Each wheel of an outdoor robot is carried and driven by one of these, 160 a year. Positions run outward from the inner face of the inner bearing. Two ball bearings of 20 mm bore and 12 mm width lie at 0 and 70 mm; the inner one floats in a closed cup, whose floor is at -5 mm, and must stay on the axle. A chain sprocket, bored 22 mm, lies from 22.4 to 44 mm, and a wheel hub, bored 20 mm, from 148 to 197.5 mm. Both take 6 mm keys. An M8 screw at the outer end clamps hub, sleeve, outer bearing, spacer and sprocket inward with 16 kN, which the axle must take up behind the sprocket. The wheel puts 600 N on it at 193 mm in a bump and 120 N sideways at 165 mm radius in a turn, and 40 Nm passes from sprocket to hub.

Bending at the outer bearing is the worst case: 600 N at 117 mm and 120 N at 165 mm make 90 Nm, or 115 MPa in a 20 mm section. The 40 Nm adds 25 MPa of shear and the screw 51 MPa of tension. C45 steel takes that and can be ground.

The 16 kN ends on a 30 mm flange just inside the sprocket, at about 65 MPa. Next to the inner bearing the flange steps down to 25 mm, so it touches only the inner ring. A circlip in a 19 mm groove holds that bearing from the other side.

The sprocket's seat is 21.97 mm, so the sprocket slides over the 20 mm seats without touching them. The bearing seats are 20.01 mm for a press fit, and the hub's 19.97 mm, so it slides on. The axle ends 1.5 mm inside the hub's face, so the screw pulls on the hub. It is turned, milled, ground and zinc plated, with the bearing seats masked: 8 µm of zinc would add 0.016 mm to their diameter, and the whole k6 band is 0.013 mm.

The model, in CadQuery:

```python
"""Axle. z = 0 is its inner end, 4 mm inward of the inner bearing's inner face.

The X positions run outward from the robot's middle plane, and that face is at X = 102.
"""

import math
import cadquery as cq

CHAIN_X = 127
TOOTH_W = 5.2
SPROCKET_X = CHAIN_X - TOOTH_W / 2
SPROCKET_BORE = 22
SPROCKET_END = 146
BEARING_BORE = 20
BEARING_W = 12
AXLE_X0, AXLE_X1, COLLAR_D = 98, 298, 25
FLANGE_D = 30
FLANGE_GAP = 3
EDGE = 0.3
INNER_BEARING_X, OUTER_BEARING_X = 102, 172
JOURNAL_D, HUB_SEAT_D = 20.01, 19.97  # k6 for the bearings; the hub slides on
SHAFT_GROOVE_D, SHAFT_GROOVE_W = 19, 1.3  # DIN 471
KEY = 6
KEY_DEPTH = 3.5
KEY_GRIP = 0.02  # keyways in shafts are P9
SPROCKET_KEY_X, SPROCKET_KEY_L, HUB_KEY_X, HUB_KEY_L = 135, 18, 272, 36
THREAD_PITCH = {2.5: 0.45, 3: 0.5, 4: 0.7, 5: 0.8, 6: 1, 8: 1.25, 10: 1.5}
AXLE_TAP = 24
LEAD_IN = 0.5


def drill_depth(m, depth):
    """A blind tapped hole is drilled three pitches deeper than its thread."""
    return depth + 3 * THREAD_PITCH[m]


def tap_drill(m):
    return round(m - THREAD_PITCH[m] + 0.01, 1)


def drill_point(d):
    return d / 2 / math.tan(math.radians(59))


def tapped_hole(m, depth):
    """A blind metric thread, with the tap drill's hole and point below it."""
    core, bottom = tap_drill(m), drill_depth(m, depth)
    return (
        cq.Workplane("XZ")
        .polyline([(0, 0), (0, -bottom - drill_point(core)), (core / 2, -bottom), (core / 2, -depth), (m / 2, -depth), (m / 2, 0)])
        .close()
        .revolve(360, (0, 0), (0, 1))
    )


def chamfered(section):
    """A turned section's corners (diameter, z, chamfer) as plain points (diameter, z)."""
    points = []
    for k, (d, z, *edge) in enumerate(section):
        if not edge:
            points.append((d, z))
            continue
        for other in (section[k - 1], section[(k + 1) % len(section)]):
            way = cq.Vector((other[0] - d) / 2, other[1] - z).normalized() * edge[0]
            points.append((round(d + 2 * way.x, 4), round(z + way.y, 4)))
    return points


def turned(section):
    return (
        cq.Workplane("XZ")
        .polyline([(d / 2, z) for d, z in chamfered(section)])
        .close()
        .revolve(360, (0, 0), (0, 1))
    )


def ring(bore, outside, z0, z1):
    return turned([(bore, z0), (outside, z0), (outside, z1), (bore, z1)])


def axle_section():
    """z = 0 is the inner end."""
    collar, sprocket, journal, seat, end = (x - AXLE_X0 for x in (INNER_BEARING_X + BEARING_W, SPROCKET_X, SPROCKET_END - LEAD_IN, OUTER_BEARING_X + BEARING_W, AXLE_X1))
    return [(0, 0), (JOURNAL_D, 0, LEAD_IN), (JOURNAL_D, collar), (COLLAR_D, collar, EDGE), (COLLAR_D, collar + FLANGE_GAP), (FLANGE_D, collar + FLANGE_GAP, EDGE),
            (FLANGE_D, sprocket, EDGE), (SPROCKET_BORE - 0.03, sprocket), (SPROCKET_BORE - 0.03, journal, LEAD_IN), (JOURNAL_D, journal), (JOURNAL_D, seat),
            (HUB_SEAT_D, seat + 1), (HUB_SEAT_D, end, 1), (0, end)]


AXLE_GROOVE = INNER_BEARING_X - AXLE_X0 - SHAFT_GROOVE_W
AXLE_KEYWAYS = [(SPROCKET_KEY_X - AXLE_X0, SPROCKET_KEY_L, SPROCKET_BORE / 2 - KEY_DEPTH), (HUB_KEY_X - AXLE_X0, HUB_KEY_L, BEARING_BORE / 2 - KEY_DEPTH)]

axle = turned(axle_section())
axle = axle.cut(ring(SHAFT_GROOVE_D, COLLAR_D, AXLE_GROOVE, AXLE_GROOVE + SHAFT_GROOVE_W))
for z, length, bottom in AXLE_KEYWAYS:
    keyway = cq.Workplane("YZ").workplane(offset=bottom).center(0, z).slot2D(length, KEY - KEY_GRIP, 90).extrude(KEY)
    axle = axle.cut(keyway)
axle = axle.cut(tapped_hole(8, AXLE_TAP).translate((0, 0, AXLE_X1 - AXLE_X0)))
axle = axle.cut(cq.Workplane(obj=cq.Solid.makeCone(3, 5, 2, pnt=cq.Vector(0, 0, AXLE_X1 - AXLE_X0 - 2))))

result = axle
```
